Each side of our tracked robot hangs on a 10 mm frame plate beside the hull. Please design the piece that joins plate and hull at one of five points per side; that makes 1,200 a year.

Take the hull wall's outer face as zero. The wall is 6 mm mild steel and must stay watertight, so nothing may go through it. The plate's inner face lies at 21 mm, and it has a 13.5 mm hole for an M12 x 25 bolt, put in from outside.

With all wheels of one side at their stops, the track carries 7.1 kN, 91 mm outboard of the plate's inner face. The worst point then sees about 6 kN along its axis and 1.4 kN of shear. Mud, water and road salt reach it.

A blind, threaded spacer welded to the wall does the job without a hole in the hull. I turn it from S355 bar, which welds well to mild steel: a plain cylinder 45 mm in diameter and 21 long, with small lead-ins.

The M12 thread runs right through the piece, because the wall closes its inner end. After the 10 mm plate, the bolt reaches 15 mm into it, 1.25 diameters, and ends 6 mm short of the wall. Taken as pull, 6 kN puts 6,000 / 84 = 71 MPa on the bolt.

The 45 mm diameter gives the plate a broad seat round its hole. It also gives 141 mm of weld: with a 3.5 mm throat, the pull makes about 12 MPa there. All ten are alike, so nothing can be mixed up at the welding jig. Bare S355 rusts in salt water, so they are painted with the hull once they are welded on, with their threads plugged.

The part in CadQuery (millimetres):

```python
"""Hull boss."""

import cadquery as cq

EDGE = 0.5  # lead-in on turned edges
BOSS_D, BOSS_H = 45, 21  # blind mounting bosses
BOSS_HOLE = 12  # threads are plain at the major diameter

result = (
    cq.Workplane("XY")
    .circle(BOSS_D / 2)
    .extrude(BOSS_H)
    .edges("%CIRCLE")
    .chamfer(EDGE)
    .faces(">Z")
    .workplane()
    .hole(BOSS_HOLE)
)
```
